This is the inboard half of the left arm of a forearm-worn toy: it hangs from a hub on the body and ends in a pod for a hand-worked cylinder. From the hub's axis and the seam with the outer half, the cylinder lies 79 below and 5.5 outboard, its 21 mm cap from 1.6 ahead to 9 behind and its barrel 16 mm across. A grip's tongue, 35 long and 3.6 high, enters at the cylinder's height, starts 61 ahead, travels 15 back and must be stopped at both ends against 80 N; a palm rest is fixed to the inboard face, 7 from the seam, with screws 18 ahead (±6.3 in height) and 2.7 mm holes 28 ahead (±5.9). At the hub a 5 mm plate and a 1.8 mm body wall have 8.2 mm holes 17 ahead and behind, and a 10 mm lugged pin, 15.2 across its 4 mm wide lugs, passes through with the lugs fore and aft. Yearly need: 60,000.

The pull of the grip, the cylinder's thrust and the palm rest's reaction all meet in the pod. So one ABS shell, 7 mm deep with 1.8 mm walls, takes them all and passes little to the hub.

The tongue runs in a slot 50.1 mm long and 4 mm high, whose ends are the stops. At 80 N the wall bears 80 / (3.6 × 1.8) = 12 MPa. Two ribs behind the wall stiffen it beside the slot.

Two 1.4 mm ribs with round seats hold the cylinder's cap between them, so the barrel needs no screw.

At the hub, 8 mm pegs 7.4 mm long go through the plate and the body's wall and stop the arm turning; the lugged pin passes a keyhole. Small pegs place the palm rest before its screws go in.

The outer half snaps into six windows in the rim. A tongue beside each keeps the two shells from sliding on each other. Each window needs a small slide.

The model, in CadQuery:

```python
"""Left inner strut.

The origin lies on the seam, 7 ahead of the hub's axis and 105 below it; x points to the rear, y up and z outboard.
"""

import math
import cadquery as cq

WALL, DRAFT, PLAY = 1.8, 1, 0.2
CLEARANCE = 3
LEAD_IN = 0.6
TAB_WIDTH = 8
TAB_LENGTH = 5
TAB_NOSE = 1.2
TAB_NOTCH = 2.8
GRIP_STROKE = 15
HUB_X, HUB_Z, HUB_R, STRUT_Y = 7, 105, 27.5, 62
GRIP_Z, MASTER_Y = 26, 67.5
MASTER_X = 7
BARREL_D = 16
CAP_WALL = 1.6
CAP_SKIRT = 9
SEAT_R, RIB = BARREL_D / 2 + 0.3, 1.4
LOCK_SHANK = 10
LUG_R = 7.6
LUG_WIDTH = 4
HUB_PEGS, HUB_PEG_D = [(HUB_X - 17, HUB_Z), (HUB_X + 17, HUB_Z)], 8
INNER_DEPTH = 7
STRUT = [(-55, 36), (-53, 48, 6), (-31, 67, 45), (-17.5, 96), (13, 96), (11, 73, 14), (4, 65), (-3, 61), (-10, 54, 10), (-13, 36)]
POD = [(-61, 14, 4), (-55, 8), (-51.5, 7.5), (-45.5, 0, 3), (-37, 0, 3), (-30, 8), (36, 9, 4), (41, 19), (46, 19), (46, 33), (50, 37), (50, 45, 3),
       (20, 40.5, 60), (-20, 42.5, 200), (-61, 41, 4)]
STRUT_TABS = [((-61, 28), 180), ((-47.5, 52.75), 130.8), ((-23.1, 84), 155), ((40, 43.5), 98.5), ((8, 8.6), -89),
              ((HUB_X - HUB_R * math.sin(math.radians(20)), HUB_Z + HUB_R * math.cos(math.radians(20))), 110)]
MASTER_DEPTH = MASTER_Y - STRUT_Y
POD_RIBS = (MASTER_X - CAP_WALL - PLAY - RIB, MASTER_X + CAP_SKIRT + PLAY)
GRIP_FRONT = -61
TONGUE_XS = (-54, -19)
TONGUE = 3.6
SLOT_RIB_Z, SLOT_RIB_END = 6.8, -16  # ribs behind the wall, which the grip bears on under an uneven pull
PALM_SCREW_X = -11
PALM_SCREW_Z = 6.3
PALM_PEG_X = -21
PALM_PEG_Z = 5.9
PALM_PEG_D = 2.6
PALM_PEG = 3


def outline(corners, z, inset=0.0, least=0.0):
    """A wire at height z through corners (x, y) or (x, y, radius), set in by inset. A radius that would shrink below least is left sharp."""
    points = [cq.Vector(c[0], c[1], z) for c in corners]
    area = sum(a.x * b.y - a.y * b.x for a, b in zip(points, points[1:] + points[:1]))
    sense = math.copysign(1, area)
    ends = []
    for k, corner in enumerate(corners):
        come = (points[k] - points[k - 1]).normalized()
        go = (points[(k + 1) % len(points)] - points[k]).normalized()
        turn = math.atan2(come.cross(go).z, come.dot(go))
        at = points[k] + cq.Vector(0, 0, sense).cross(come + go) * (inset / (1 + come.dot(go)))
        r = corner[2] - inset * math.copysign(1, turn * sense) if len(corner) > 2 else 0
        if r > least + 0.1:
            run = r * math.tan(abs(turn) / 2)
            ends.append((at - come * run, at + (go - come).normalized() * (r / math.cos(turn / 2) - r), at + go * run))
        else:
            ends.append((at,))
    edges = []
    for here, there in zip(ends, ends[1:] + ends[:1]):
        if len(here) == 3:
            edges.append(cq.Edge.makeThreePointArc(*here))
        if (there[0] - here[-1]).Length > 1e-5:
            edges.append(cq.Edge.makeLine(here[-1], there[0]))
    return cq.Wire.assembleEdges(edges)


def prism(corners, z0, z1, edge=0.0, wall=0.0):
    """A drafted body from z0 down to z1 with a chamfer of edge round its far face. With wall: the room inside it."""
    z1, edge = z1 + wall, max(edge - 0.6 * wall, 0)
    lean = (z0 - z1 - edge) * math.tan(math.radians(DRAFT))
    sections = [outline(corners, z0, wall, lean + edge), outline(corners, z1 + edge, wall + lean, edge)]
    if edge:
        sections.append(outline(corners, z1, wall + lean + edge))
    return cq.Solid.makeLoft(sections, True)


def pin(at, d, z0, z1, draft=0.5):
    """A round of diameter d at z0 that tapers down to z1."""
    length = z0 - z1
    return cq.Solid.makeCone(d / 2 - length * math.tan(math.radians(draft)), d / 2, length, cq.Vector(*at, z1))


def tab_way(facing):
    """The side of the mould that a tab's slide draws out to; those of a strut's front edge all leave forward."""
    return 2 if facing > 130 else round(facing / 90) % 4


def tab_passage(at, facing, inner, reach, z0, z1, width=TAB_WIDTH):
    """What a slide sweeps beside a tab, from inner to reach outside the wall."""
    skew = math.tan(math.radians(90 * tab_way(facing) - facing))
    corners = [(inner, -width / 2), (reach, -width / 2), (reach, width / 2), (inner, width / 2)]
    x_dir = (math.cos(math.radians(facing)), math.sin(math.radians(facing)), 0)
    return (
        cq.Workplane(cq.Plane((*at, z0), x_dir, (0, 0, 1)))
        .polyline([(x, y + (x + WALL) * skew) for x, y in corners])
        .close()
        .extrude(z1 - z0)
    )


hub, floor = (HUB_X, HUB_Z), -INNER_DEPTH

# the skin, then the room inside it
strut = (
    cq.Workplane(obj=pin(hub, 2 * HUB_R, 0, floor, DRAFT))
    .union(prism(STRUT, 0, floor, edge=0.8))
    .union(prism(POD, 0, floor, edge=0.8))
    .cut(pin(hub, 2 * (HUB_R - WALL), 0, floor + WALL, DRAFT))
    .cut(prism(STRUT, 0, floor, edge=0.8, wall=WALL))
    .cut(prism(POD, 0, floor, edge=0.8, wall=WALL))
)

# tongues in the outer strut's notches keep the two shells from sliding
rim = cq.Workplane(obj=cq.Solid.extrudeLinear(strut.faces(">Z").val(), cq.Vector(0, 0, TAB_NOTCH - PLAY)))
for at, facing in STRUT_TABS:
    strut = strut.union(rim.intersect(tab_passage(at, facing, -WALL - 1, 1, 0, TAB_NOTCH, TAB_WIDTH - 2 * PLAY)))

for at in HUB_PEGS:
    strut = strut.union(pin(at, HUB_PEG_D, floor, floor - 7.4))
    strut = strut.cut(pin(at, HUB_PEG_D - 3.2, floor + WALL, floor - 5.8, 0.6))

# the opening that the hub pin's shank and lugs pass, with the lugs along x
shank = cq.Workplane("XY", origin=(*hub, floor)).circle(LOCK_SHANK / 2 + PLAY).extrude(INNER_DEPTH)
lugs = cq.Workplane("XY", origin=(*hub, floor)).rect(2 * (LUG_R + PLAY), LUG_WIDTH + 2 * PLAY).extrude(INNER_DEPTH)
strut = strut.cut(shank.union(lugs))

# they hold the master cylinder's cap
pod_ribs = (
    cq.Workplane("XY", origin=(0, 0, floor + 1))
    .pushPoints([(x + RIB / 2, GRIP_Z) for x in POD_RIBS])
    .rect(RIB + 0.1, 24)
    .extrude(MASTER_DEPTH - 0.2 - (floor + 1), taper=0.5)
)
seat = (
    cq.Workplane("YZ", origin=(POD_RIBS[0] - 1, GRIP_Z, MASTER_DEPTH))
    .circle(SEAT_R)
    .extrude(52 - (POD_RIBS[0] - 1))
)
strut = strut.union(pod_ribs).cut(seat)

slot_x0, slot_x1 = TONGUE_XS[0] - 0.05, TONGUE_XS[1] + GRIP_STROKE + 0.05
slot = (
    cq.Workplane("XY", origin=((slot_x0 + slot_x1) / 2, GRIP_Z, floor))
    .rect(slot_x1 - slot_x0, TONGUE + 2 * PLAY)
    .extrude(WALL)
)
strut = strut.cut(slot)

slot_ribs = (
    cq.Workplane("XY", origin=((GRIP_FRONT + 1 + SLOT_RIB_END) / 2, GRIP_Z, floor + 1))
    .pushPoints([(0, side * (SLOT_RIB_Z + RIB / 2)) for side in (1, -1)])
    .rect(SLOT_RIB_END - (GRIP_FRONT + 1), RIB)
    .extrude(-1 - (floor + 1), taper=0.5)
)
strut = strut.union(slot_ribs)

# locating pegs with a lead-in
palm_peg = (
    cq.Workplane("XZ")
    .polyline([
        (0, floor),
        (PALM_PEG_D / 2, floor),
        (PALM_PEG_D / 2, floor - PALM_PEG + LEAD_IN),
        (PALM_PEG_D / 2 - LEAD_IN / 2, floor - PALM_PEG),
        (0, floor - PALM_PEG),
    ])
    .close()
    .revolve(360, (0, 0), (0, 1))
)
for side in (1, -1):
    strut = strut.union(palm_peg.translate((PALM_PEG_X, GRIP_Z + side * PALM_PEG_Z, 0)))

palm_holes = (
    cq.Workplane("XY", origin=(PALM_SCREW_X, GRIP_Z, floor))
    .pushPoints([(0, side * PALM_SCREW_Z) for side in (1, -1)])
    .circle(CLEARANCE / 2)
    .extrude(INNER_DEPTH)
)
strut = strut.cut(palm_holes)

for at, facing in STRUT_TABS:
    strut = strut.cut(tab_passage(at, facing, -WALL - 0.6, 1, TAB_NOSE + 0.05 - TAB_LENGTH, -TAB_LENGTH - 0.1))

result = strut
```
